Eight of these treads make the steps of a pool ladder, 160,000 a year, and each must bear a 1,110 N bather with wet bare feet, in sun and pool water. Taking as datum the point midway between the legs' centre lines at the tread's mid-height, it spans two legs centred 260 mm to either side, each 40 mm thick and 68 mm wide, leaning back 14.5° through the datum's line, with seats 21 mm below it that stand 11 mm out of both sides of the leg; it must slide on from the front. Five are screwed through the legs, 11 mm frontward and 12 mm down; three hang between swing rails whose faces lie 308 mm from the middle, with a screw into each end at mid-height, 20 mm frontward; and one carries a brace on two screws from below, 43 mm back and 55 mm either side, tilted 8°. All are 4.8 mm tapping screws, 60 mm long at the legs, 32 mm at the rails and 25 mm at the brace.

One moulding serves all eight places, so it has every pilot hole. It is blown lengthwise in HDPE as a closed box of 616 x 123 x 42 mm with a 3.5 mm mean wall.

The bather in the middle of a 470 mm span bends it by 1,110 x 470/4 = 130 N·m, about 8.5 MPa at the slotted underside, where the section modulus is 15,300 mm³, against a yield of about 25 MPa. That slot is a recess 32 mm wide which reaches up to the top skin and welds to it, so the top doesn't sag under a heel.

Notches 41 mm wide, open to the back, let the tread slide over the legs and rest on their seats. The leg screws sit in dimples and only keep it from sliding off. At the ends, small slots fold the skin across the rail screws, which then bite in three walls.

Four ribs 5 mm high, with 1.2 mm teeth, give grip. Water enters through 8 mm holes and air leaves through 3.5 mm vents.

CAD program (CadQuery, mm):

```python
"""Tread."""

import cadquery as cq
from math import cos, radians, sin, tan

WALL = 3.5  # mean wall of every blown piece, whose corners come out thinner
POOL = 1.8  # the melt rounds the inside corners
DRAFT, GAP, BREAK = 2, 0.5, 3
PILOT = 3.6
CLEAR = 5.2
SLEEVE_D, SLEEVE_L = 3.4, 7  # pins in the moulds draw the skin into sleeves round the pilot holes
NECK_D = 10.5
FLOOD, VENT = 8, 3.5  # water goes in below and air out above, through holes too small for a child's finger
FLOOR = 4.5
WELD = 5.5
LEAN, LEG_Y = 14.5, 260
COS = cos(radians(LEAN))
LEG_T = 40
PIVOT_U = 19
RISE, FIRST = 282, 298
LEVELS = [FIRST + RISE * k for k in range(4)]
TREAD_L, TREAD_T, TREAD_FRONT, TREAD_BACK, TREAD_DRAFT = 616, 42, 58, 65, 8
RIB_PITCH, RIB_W, RIB_L, RIB_H = 25, 19, 464, 5
TOOTH_PITCH, TOOTH_COUNT, TOOTH_W, TOOTH_H = 13, 35, 7.5, 1.2
NOTCH_FRONT, DIMPLE_X, DIMPLE_Z, DIMPLE_Y = 40.5, 11, -12, LEG_Y + LEG_T / 2 + GAP + WELD
RAIL_SCREW_X, SLOT_Y = PIVOT_U / COS, TREAD_L / 2 - 10
BRACE_Z = 845
BRACE_T = 36
BRACE_SCREW_X = -19
BRACE_SCREW_Y = 55
BRACE_SINK = 6
UP, SIDES = cq.Vector(0, 0, 1), (1, -1)


def slope_of(angle):
    return tan(radians(angle))


def grown(width, length, radius, by):
    """A round-cornered outline, offset outward; a slot where the radius is half the width."""
    if radius == width / 2:
        return cq.Sketch().slot(length - width, width + 2 * by, 90)
    shape = cq.Sketch().rect(width + 2 * by, length + 2 * by)
    return shape.vertices().fillet(radius + by) if radius else shape


def prism(outline, z, height, slope, radius=0):
    """A solid that narrows upward from level z over its height to a round edge."""
    body = cq.Workplane(origin=(0, 0, z)).placeSketch(outline).extrude(height, taper=slope)
    return body.edges(">Z").fillet(radius) if radius > 0 else body


def placed(tool, places):
    shape = tool.val()
    return cq.Workplane().pushPoints(places).eachpoint(lambda loc: shape.moved(loc))


def bore(width, length, radius, skin):
    """A cutter for the upper half of an opening that both halves of the mould form."""
    cutter = prism(grown(width, length, radius, skin + TREAD_T * slope_of(1)), 0, TREAD_T, 1)
    return cutter.rotate((0, 0, 0), (1, 0, 0), 180).translate((0, 0, TREAD_T))


def dents(width, length, radius, places, depth, skin, slope=DRAFT):
    """Cutters for drafted recesses in the underside, starting 10 below it."""
    outline = grown(width, length, radius, skin / cos(radians(slope)) + 10 * slope_of(slope))
    return placed(prism(outline, -TREAD_T / 2 - 10, 10 + depth + skin, slope, skin), places)


def sleeves(places, skin):
    """Cutters for the sleeves that screws bite in, in the underside. The skin is a little thinner over a pin's tip."""
    height = 10 + SLEEVE_L - skin / 14 + skin
    radius = SLEEVE_D / 2 + skin / cos(radians(DRAFT)) + 10 * slope_of(DRAFT)
    pin = cq.Workplane(
        obj=cq.Solid.makeCone(radius, radius - height * slope_of(DRAFT), height, cq.Vector(0, 0, -TREAD_T / 2 - 10))
    )
    if skin:
        pin = pin.edges(">Z").fillet(skin)
    return placed(pin, places)


# the brace's screws, in the tread's frame
BRACE_DROP = LEVELS[2] - BRACE_Z
BRACE_PLACE = cq.Location((BRACE_DROP * slope_of(TREAD_DRAFT) - TREAD_BACK, 0, -BRACE_DROP)) * cq.Location(
    (0, 0, 0), (0, 1, 0), -TREAD_DRAFT
)
BRACE_UP = cq.Vector(-sin(radians(TREAD_DRAFT)), 0, cos(radians(TREAD_DRAFT)))
BRACE_SCREWS = [
    cq.Vector(*(BRACE_PLACE * cq.Location((-BRACE_SCREW_X, y * BRACE_SCREW_Y, BRACE_SINK - BRACE_T / 2))).toTuple()[0])
    for y in SIDES
]
BRACE_MOUTHS = [at - BRACE_UP * ((at.z + TREAD_T / 2) / BRACE_UP.z) for at in BRACE_SCREWS]


def tread_form(skin):
    top = TREAD_T / 2

    def notch_rim(edge):
        at = edge.Center()
        beside = abs(abs(at.y) - LEG_Y) < LEG_T / 2 + 2
        return beside and at.z > 1 and (at.z > top - 0.1 or at.x < 10 - TREAD_BACK)

    def rib_root(edge):
        at = edge.Center()
        inside = abs(at.x) < 1.5 * RIB_PITCH + RIB_W / 2 and abs(at.y) < RIB_L / 2
        return inside and abs(at.z - (top - skin)) < 0.01

    def spine_rim(edge):
        at = edge.Center()
        return abs(at.x) < RIB_PITCH and abs(at.y) < RIB_L / 2 and abs(at.z + top) < 0.01

    outline = grown(TREAD_FRONT + TREAD_BACK, TREAD_L, 9, -skin / cos(radians(TREAD_DRAFT)))
    tread = prism(outline, 0, top - skin, TREAD_DRAFT, max(5 - skin, POOL))
    tread = tread.translate(((TREAD_FRONT - TREAD_BACK) / 2, 0, 0))

    notch = bore(150, LEG_T + 2 * GAP, 6, skin)
    tread = tread.cut(placed(notch, [(NOTCH_FRONT - 75, y * LEG_Y) for y in SIDES]))
    if not skin:
        tread = tread.edges().filter(notch_rim).fillet(BREAK)
    tread = tread.mirror("XY", union=True)

    rib = prism(
        grown(RIB_W, RIB_L, 7, (skin + 1) * slope_of(5) - skin), top - skin - 1, RIB_H + 1, 5, skin / 3
    )
    tread = tread.union(placed(rib, [(RIB_PITCH * (k - 1.5), 0) for k in range(4)]))
    if skin:
        tread = tread.edges().filter(rib_root).fillet(skin)
    else:
        tread = tread.edges(">Z").fillet(BREAK)

    # a recess below that welds the two skins together
    tread = tread.cut(dents(32, RIB_L - 50, 16, [(0, 0)], TREAD_T - FLOOR, skin, 20))
    if not skin:
        tread = tread.edges().filter(spine_rim).fillet(BREAK)

    # they sink the screws, which draw the tread's ends against the legs and run on into its body
    dimples = dents(12, 40, 2, [(DIMPLE_X, y * (DIMPLE_Y + 20)) for y in SIDES], top + DIMPLE_Z + 6, skin)
    # they fold the skin across the rail screws, which then bite in three walls
    slots = dents(12, 7, 2, [(RAIL_SCREW_X, y * SLOT_Y) for y in SIDES], top + 3, skin, 1)
    tread = tread.cut(dimples).cut(slots)
    tread = tread.cut(sleeves([(at.x - 0.5, at.y) for at in BRACE_MOUTHS], skin))

    # low pads with gentle flanks on the ribs
    tooth = prism(
        grown(RIB_W - 7, TOOTH_W, 0, -skin * slope_of(45 - 67 / 2)), top + RIB_H - skin, TOOTH_H, 67
    ).val()
    teeth = (
        cq.Workplane()
        .rarray(RIB_PITCH, TOOTH_PITCH, 4, TOOTH_COUNT)
        .eachpoint(lambda loc: tooth.moved(loc))
    )
    return tread.union(teeth)


TREAD_HOLES = [
    *[hole for y in SIDES for hole in (
        ((RAIL_SCREW_X, y * TREAD_L / 2, 0), (0, -y, 0), PILOT, TREAD_L / 2 - LEG_Y - LEG_T / 2 + 2),
        ((DIMPLE_X, y * DIMPLE_Y, DIMPLE_Z), (0, -y, 0), CLEAR, 8),
        ((DIMPLE_X, y * (LEG_Y - LEG_T / 2), DIMPLE_Z), (0, -y, 0), PILOT, 8),
        ((NOTCH_FRONT, y * LEG_Y, TREAD_T / 2 - 7), (1, 0, 0), VENT, 6),
        ((-NOTCH_FRONT, y * (LEG_Y - 45), -TREAD_T / 2), UP, FLOOD, 6))],
    *[(at, BRACE_UP, PILOT, 14) for at in BRACE_MOUTHS],
    ((NOTCH_FRONT - 2, -TREAD_L / 2, 0), (0, 1, 0), FLOOD, 6),
]

outside, room = tread_form(0), tread_form(WALL)
drills = [
    cq.Solid.makeCylinder(d / 2, depth + 2, cq.Vector(at) - cq.Vector(way) * 2, cq.Vector(way))
    for at, way, d, depth in TREAD_HOLES
]
neck = cq.Solid.makeCylinder(NECK_D / 2, 4, cq.Vector(TREAD_HOLES[-1][0]), cq.Vector(TREAD_HOLES[-1][1]))

result = outside.union(cq.Workplane(obj=neck)).cut(room).cut(cq.Workplane().newObject(drills))
```
